In the end box of a cleaning robot, a short shaft takes power from one chain, passes it to a second and turns a brush. This part carries the shaft in the box's wall. Datum: the wall's inboard face, inboard positive.

- Wall: 8 mm thick, with a Ø50 hole and four M6 threads on a 31 mm radius.
- Bearings: two sealed 17 × 40 × 12. Seal: 15 × 40 × 7, towards the brush.
- Chain centres at -32.4 and -48.4 mm. They pull up to 701 and 538 N at rated torque, twice that at peak.
- The sprocket hub begins at -25 and the brush's fork at +36. Stay clear of both.
- The shaft goes in with its Ø41 sprocket already on it, from inboard.
- Half of the shafts also carry a Ø43 mitre gear beyond the sprocket, which goes in with them. Its teeth centre on -63.8 mm, at a mean radius of 17.2 mm, and share the second chain's torque.
- Dust and rain on the brush side. 400 a year.

Both chains pull beyond the outer bearing, so I want it close to them and the other far away. The body uses nearly all the room, from -24.5 to +34, and puts the bearing centres 35 mm apart at -16.5 and +18.5. If both pulls lined up, the outer bearing would see 701 × 50.9 / 35 + 538 × 66.9 / 35 = 2.0 kN, double at peak. The mitre gear is worse. If it took all of the second chain's torque, 538 N × 18.4 mm = 9.9 N m, its teeth would push with 577 N, and the outer bearing would see 701 × 50.9 / 35 + 577 × 82.3 / 35 = 2.4 kN, again double at peak.

Everything is round, so it is turned from 6061 bar. One Ø40.01 bore takes both bearings and the seal in a single setting, which keeps them in line. A 2 mm lip stops the outer bearing, a groove for a circlip holds the inner one, and the seal lies flush in the mouth.

The nose is a Ø49.9 pilot in the wall, so the chain pull goes into the hole's edge and the screws only hold against its tilt. A Ø76 flange, 8 mm thick, takes the four screws from inboard. It is anodised with the seats masked.

The part in FreeCAD (millimetres):

```python
"""Drive housing. Goes through the panel from inboard, with its stub, sprocket and gear in place. Its flange is bedded in sealant"""

import FreeCAD as App
import Part
from FreeCAD import Vector

SIDES = (-1, 1)
CLEAR = {3: 3.4, 4: 4.5, 5: 5.5, 6: 6.6, 8: 9, 10: 10.5, 12: 12.5, 16: 16.5, 22: 22.5}
DRIVE_BEARING_D, DRIVE_BEARING_W, DRIVE_BEARINGS, DRIVE_PLAY = 40, 12, (-22.5, 12.5), 0.3
DRIVE_D, DRIVE_Y, DRIVE_THROAT = 50, (-24.5, 34), 34
DRIVE_FLANGE_D, DRIVE_FLANGE, DRIVE_BOLT_R = 76, 8, 31
DRIVE_BOLTS = [spot for s in SIDES for spot in ((s * DRIVE_BOLT_R, 0), (0, s * DRIVE_BOLT_R))]
BORE_GROOVE_D = 42.5
BORE_GROOVE_W = 1.85


def holes(places, d, z, depth):
    return [Part.makeCylinder(d / 2, depth, Vector(x, y, z)) for x, y in places]


EDGE = 0.5
DRIVE_BORE, DRIVE_PILOT = DRIVE_BEARING_D + 0.01, DRIVE_D - 0.08
BORE_GROOVE_Y = DRIVE_BEARINGS[1] + DRIVE_BEARING_W + DRIVE_PLAY
DRIVE_NOSE = [(DRIVE_PILOT / 2 - EDGE, DRIVE_Y[0]), (DRIVE_PILOT / 2, DRIVE_Y[0] + EDGE), (DRIVE_PILOT / 2, 0), (DRIVE_FLANGE_D / 2, 0)]
DRIVE_BOSS = [(DRIVE_D / 2 - EDGE, DRIVE_Y[1]), (DRIVE_D / 2, DRIVE_Y[1] - EDGE), (DRIVE_D / 2, DRIVE_FLANGE), (DRIVE_FLANGE_D / 2, DRIVE_FLANGE)]
DRIVE_SEAT = [(DRIVE_BORE / 2 + 1, DRIVE_Y[1]), (DRIVE_BORE / 2, DRIVE_Y[1] - 1), (DRIVE_BORE / 2, DRIVE_BEARINGS[0]), (DRIVE_THROAT / 2, DRIVE_BEARINGS[0]),
              (DRIVE_THROAT / 2, DRIVE_Y[0])]

points = [Vector(x, 0, z) for x, z in DRIVE_NOSE + DRIVE_BOSS[::-1] + DRIVE_SEAT]
profile = Part.Face(Part.makePolygon(points + points[:1]))
piece = profile.revolve(Vector(0, 0, 0), Vector(0, 0, 1), 360)
piece = piece.cut(holes([(0, 0)], BORE_GROOVE_D, BORE_GROOVE_Y, BORE_GROOVE_W))
piece = piece.cut(holes(DRIVE_BOLTS, CLEAR[6], 0, DRIVE_FLANGE))

result = piece
Part.show(result)
```
